The main circuit board and a magnetic stirring unit of a bench sample changer come out downward through its base plate. This part carries both and closes the opening. Datum: middle of the opening's wide part, at the plate's lower face; y runs rearward.

1. Opening: 134 x 100 mm, with a leg 50 mm wide that runs back to y = 126.
2. The plate has M4 threads at (±75, ±28) and (±33, 118).
3. Board: 130 x 96 mm, centred, M3 holes at (±60, ±43), underside 6.5 mm above the datum. Its motor drivers need cooling air.
4. The stirring unit's foot rests at datum height and takes two M4 screws from above at (±13, 113).
5. The bench is 9 mm below. Rubber feet of 22 mm diameter stand at (±116, -47) and (±88, 123). Pressed nuts of 7.9 mm diameter stand 2 mm out of the plate's lower face at (±86, 0) and (±85, -43). A keypad's lead, 4 mm thick, runs along the bench under the part.
6. Load: about 0.3 kg. Spilled liquid may reach the bench.
7. 600 a year.

The part has to cover a T-shaped opening and stay flat, since only 9 mm separates the plate from the bench. A single laser-cut sheet of 1.5 mm steel does this without a bend, and leaves 7.5 mm below it: 4 mm for the keypad's lead and 3.5 mm for screw heads and nuts. Zinc plating protects it from damp benches.

The outline follows the opening: 160 x 116 mm with a tongue 78 mm wide. It overlaps the wide part by 13 mm at the sides and 8 mm at front and back, and the leg by 14 mm at the sides, which gives the M4 screws their land. Their holes are 4.5 mm. At the sides the wide part ends 1 mm short of the nearest nuts under the plate.

In 1.5 mm sheet a cut M4 thread would have only two turns, and an M3 thread three. The holes for board and stirrer are therefore sized for pressed-in parts: 4.2 mm for the four standoffs and 5.4 mm for the two M4 nuts.

Seven slots of 4 x 50 mm under the board let air up to the drivers.

The part in build123d (millimetres):

```python
"""Hatch. Carries the main board and the magnetic stirrer, with vents under the stepper drivers.

The solid's z = 0 is its lower face, 1.5 below the brief's datum; x and y are the brief's.
HATCH_TONGUE, TONGUE_SCREWS, PLACE_R and MAIN_AT count y from a point 98 in front of the datum.
"""

from math import radians, tan
from build123d import *

CHASSIS_T = 1.5
HATCH = (160, 116)
HATCH_PITCH = (150, 56)
HATCH_TONGUE = (78, 232)
TONGUE_SCREWS = (66, 216)
CLINCH_HOLE = 5.4
STANDOFF_HOLE = 4.2
STIR_BRACKET_SCREWS = [(x, 40) for x in (-13, 13)]
PLACE_R = 171
STOP_SCREWS = [(-22, 0), (22, 0)]
KEYPAD_SCREWS = [(x, y) for x in (-67, 67) for y in (9, 52)]
MAIN_AT = (0, 98, 15.5)
BOARDS = {
    "main": ((-65, -48, 65, 48), [(x, y) for x in (-60, 60) for y in (-43, 43)], 3.2,
             {"power": (2, 47, 42, 0), "stirrer": (5, 32, 42, 0), "magnet": (5, 14, 42, 0), "usb": (4, -14, 42, 0), "keypad": (4, -30, 42, 0), "titrator": (3, -45, 42, 0),
              "tower": (8, -59, 15, 90), "lift": (4, 59, 8, 90), "tray": (4, 59, -24, 90), "encoder": (6, 5, -42, 0), "rfid": (6, -40, -42, 0)}),
    "tower": ((-76, -60, 76, 60), [(x, y) for x in (-47, 47) for y in (-55, 0, 55)], 3.2,
              {"main": (8, 0, -54, 0), "pump 1": (2, -70, -4, 90), "pump 2": (2, 70, -4, 90), "pump 3": (2, -70, -43, 90), "pump 4": (2, 70, -43, 90),
               "right stop": (5, -19, 54, 0), "left stop": (5, 19, 54, 0), "home": (3, 0, 54, 0), "beaker": (5, 23, -54, 0)}),
    "encoder": ((-15, -10, 60, 10), [(-10.5, 0), (44, 0)], STANDOFF_HOLE, {"main": (6, 54, 0, 90)}),
    "sensor": ((-18, -12, 40, 10), [(-13, 0), (13, 0)], 3.2, {"tower": (5, 33, -2, 90)}),
    "stop": ((-36, -23, 26, 23), STOP_SCREWS, 3.2, {"tower": (5, -31, 0, 90)}),
    "keypad": ((-71.5, 5, 71.5, 57), KEYPAD_SCREWS, 2.5, {"lead": (4, -41, 28, 0)}),
}
ADD = Mode.ADD
CUT = Mode.SUBTRACT
UP = (0, 0, 1)
FRONT = (0, -1, 0)
REAR = (0, 1, 0)
RIGHT = (1, 0, 0)


def across(axis, level, u=0, v=0):
    """The plane square to an axis at a level; u and v are the other two coordinates, in their order."""
    if axis == "X":
        return Plane((level, u, v), x_dir=REAR, z_dir=RIGHT)
    return Plane((u, level, v), x_dir=RIGHT, z_dir=FRONT) if axis == "Y" else Plane((u, v, level))


def unit(axis):
    return Vector({"X": RIGHT, "Y": REAR, "Z": UP}[axis])


def rod(d, start, end, at=((0, 0),), axis="Z", mode=ADD):
    """Round bosses or holes from one level to another; a pair of diameters tapers them."""
    foot = (Align.CENTER, Align.CENTER, Align.MIN)
    with Locations(*[Location(Plane(across(axis, start, *p).origin, z_dir=unit(axis) * (end - start))) for p in at]):
        if isinstance(d, tuple):
            Cone(d[0] / 2, d[1] / 2, abs(end - start), align=foot, mode=mode)
        else:
            Cylinder(d / 2, abs(end - start), align=foot, mode=mode)


def oblong(plane, w, h, r):
    with BuildSketch(plane) as sketch:
        if r >= min(w, h) / 2 - 1e-6:
            SlotOverall(max(w, h), min(w, h), rotation=0 if w > h else 90)
        elif r > 0:
            RectangleRounded(w, h, r)
        else:
            Rectangle(w, h)
    return sketch.sketch


def pad(w, h, r, start, end, at=((0, 0),), axis="Z", draft=0, mode=ADD):
    """Rounded pads or pockets that narrow from start to end by the draft angle."""
    less = abs(end - start) * tan(radians(draft))
    for p in at:
        first = oblong(across(axis, start, *p), w, h, r)
        if draft:
            loft([first, oblong(across(axis, end, *p), w - 2 * less, h - 2 * less, r and r - less)], ruled=True, mode=mode)
        else:
            extrude(first, abs(end - start), dir=unit(axis) * (end - start), mode=mode)


def figure(plane, points):
    """A polygon; a third number rounds that corner."""
    with BuildSketch(plane) as sketch:
        Polygon(*[p[:2] for p in points], align=None)
        for p in points:
            if len(p) > 2:
                fillet(sketch.vertices().sort_by_distance((*p[:2], 0))[0], p[2])
    return sketch.sketch


def prism(points, start, end, axis="Z", mode=ADD):
    extrude(figure(across(axis, start), points), abs(end - start), dir=unit(axis) * (end - start), mode=mode)


MAGNET_SCREWS = [(x, PLACE_R + y) for x, y in STIR_BRACKET_SCREWS]
HATCH_SCREWS = [(MAIN_AT[0] + u * HATCH_PITCH[0] / 2, MAIN_AT[1] + v * HATCH_PITCH[1] / 2) for u in (-1, 1) for v in (-1, 1)] + [(s * TONGUE_SCREWS[0] / 2, TONGUE_SCREWS[1]) for s in (1, -1)]


def tee(body, tongue, r, y, mode=ADD):
    """The hatch's outline or its opening's, with the main board's middle at y."""
    (w, h), t, end = body, tongue[0], tongue[1] - MAIN_AT[1]
    half = [(w / 2, y - h / 2, r), (w / 2, y + h / 2, r), (t / 2, y + h / 2, r), (t / 2, y + end, r)]
    prism(half + [(-u, v, r) for u, v, _ in half[::-1]], 0, CHASSIS_T, mode=mode)


with BuildPart() as hatch:
    tee(HATCH, HATCH_TONGUE, 5, 0)
    for size, screws in ((4.5, HATCH_SCREWS), (CLINCH_HOLE, MAGNET_SCREWS)):
        rod(size, 0, CHASSIS_T, [(x - MAIN_AT[0], y - MAIN_AT[1]) for x, y in screws], mode=CUT)
    rod(STANDOFF_HOLE, 0, CHASSIS_T, BOARDS["main"][1], mode=CUT)
    pad(4, 50, 2, 0, CHASSIS_T, [(x, 0) for x in range(-45, 46, 15)], mode=CUT)

result = hatch.part
```
